In a gantry gripper head, two uprights join a pair of slotted rails to a top plate whose underside lies 142 mm above the rails' top faces; 100 are needed a year. Measured from the point midway between the rails on their top faces, M6 slot nuts lie at x = ±75 mm, the top plate's M6 screws come down at x = ±45 mm, an M6 rod passes through at x = −64 mm and 6 mm up, and solenoid valves hang on one face by two M3 screws at x = 51 or −51 mm, 88.5 and 103.5 mm up. Hoses and a cable sleeve must pass through the middle, the rail screws are tightened from above before the top plate goes on, and the worst load is 990 N of compression or 590 N of tension.

The loads are small, so the connections set the shape. I mill it from 12 mm 6061 plate, thick enough for M6 threads in its top edge.

A 68 × 98 mm window passes the hoses and leaves two legs 23 mm wide. Under 990 N they see 990 / (2 × 23 × 12) = 1.8 MPa. The foot spreads to 180 mm to reach the rails. In tension each side carries 295 N, 18 mm out from the neck, which gives 18 MPa in a 12 × 12 mm section.

The 11 mm fillet above the foot ends 1 mm short of a 12 mm washer. The head widens over the rail screws, so 7 mm holes through it at x = ±75 mm let a straight driver reach them. Valve holes on both sides make one part serve either end. The rod gets a 7 mm hole.

CAD program (FreeCAD, mm):

```python
"""Cheek. Lies on the face that takes the valves, the foot along x."""

import math
import FreeCAD as App
import Part
from FreeCAD import Vector

RAIL = 30
RAIL_X = 75
FRAME_W = 2 * RAIL_X + RAIL
EDGE = 0.5  # chamfer on milled edges
CLEAR = {3: 3.4, 4: 4.5, 5: 5.5, 6: 6.6, 8: 9, 10: 10.5}
PITCH = {3: 0.5, 4: 0.7, 5: 0.8, 6: 1, 8: 1.25}
TAP_DRILL = {3: 2.5, 4: 3.3, 5: 4.2, 6: 5, 8: 6.8}
CHEEK_T = 12
CHEEK_H = 142
CHEEK_FOOT, CHEEK_HEAD, CHEEK_NECK, CHEEK_FLARE = 12, 17, 114, 22
CHEEK_FOOT_R, CHEEK_NECK_R = 11, 10
CHEEK_WINDOW, CHEEK_SILL, WINDOW_R = (68, 98), 22, 6.5
CHEEK_SCREW_X, DRIVER_HOLE = 45, 7
SADDLE_T = 12
STOP_ROD_X = -64
STOP_ROD_HOLE = 7
VALVE_X = 60.5
VALVE_Z = 126
VALVE_SCREW_X = -9.5
VALVE_SCREW_Z = 7.5
SIDES = (-1, 1)


def corners(x, y):
    return [(i * x, j * y) for j in SIDES for i in SIDES]


def tapped(places, out, d, depth):
    """Blind tapped holes, drilled three pitches deeper; out points out of the metal."""
    holes = []
    for at in places:
        holes.append(Part.makeCylinder(d / 2, depth, at, -out))
        holes.append(Part.makeCylinder(TAP_DRILL[d] / 2, depth + 3 * PITCH[d], at, -out))
    return holes


VALVE_HOLES = [(x, VALVE_Z - RAIL + y) for x, y in corners(VALVE_X + VALVE_SCREW_X, VALVE_SCREW_Z)]

half, neck, head = FRAME_W / 2, CHEEK_NECK / 2, CHEEK_H - CHEEK_HEAD
side = [(half, 0), (half, CHEEK_FOOT), (neck, CHEEK_FOOT), (neck, head - CHEEK_FLARE), (half, head), (half, CHEEK_H)]
points = [Vector(x, y, 0) for x, y in side + [(-x, y) for x, y in side[::-1]]]
outline = Part.Face(Part.makePolygon(points + points[:1]))
cheek = outline.extrude(Vector(0, 0, CHEEK_T))
for y, radius in ((CHEEK_FOOT, CHEEK_FOOT_R), (head - CHEEK_FLARE, CHEEK_NECK_R)):
    edges = [
        e
        for e in cheek.Edges
        if math.dist((abs(e.CenterOfMass.x), e.CenterOfMass.y, e.CenterOfMass.z), (neck, y, CHEEK_T / 2)) < 0.01
    ]
    cheek = cheek.makeFillet(radius, edges)

window = Part.makeBox(*CHEEK_WINDOW, CHEEK_T, Vector(-CHEEK_WINDOW[0] / 2, CHEEK_SILL, 0))
window = window.makeFillet(WINDOW_R, [e for e in window.Edges if abs(e.CenterOfMass.z - CHEEK_T / 2) < 0.01])
cheek = cheek.cut(window)

# the outlines of both broad faces
edges = [e for e in cheek.Edges if abs(e.CenterOfMass.z - CHEEK_T / 2) > CHEEK_T / 2 - 0.01]
cheek = cheek.makeChamfer(EDGE, edges)

up = Vector(0, 1, 0)
holes = []
for s in SIDES:
    holes.append(Part.makeCylinder(CLEAR[6] / 2, CHEEK_FOOT, Vector(s * RAIL_X, CHEEK_FOOT, CHEEK_T / 2), -up))
    # lets a straight driver reach the foot screws
    holes.append(
        Part.makeCylinder(DRIVER_HOLE / 2, CHEEK_HEAD + CHEEK_FLARE, Vector(s * RAIL_X, CHEEK_H, CHEEK_T / 2), -up)
    )
holes.append(Part.makeCylinder(STOP_ROD_HOLE / 2, CHEEK_T, Vector(STOP_ROD_X, SADDLE_T / 2, 0)))
holes += tapped([Vector(s * CHEEK_SCREW_X, CHEEK_H, CHEEK_T / 2) for s in SIDES], up, 6, 15)
holes += tapped([Vector(x, y, 0) for x, y in VALVE_HOLES], Vector(0, 0, -1), 3, 8)
for hole in holes:
    cheek = cheek.cut(hole)

result = cheek
Part.show(result)
```
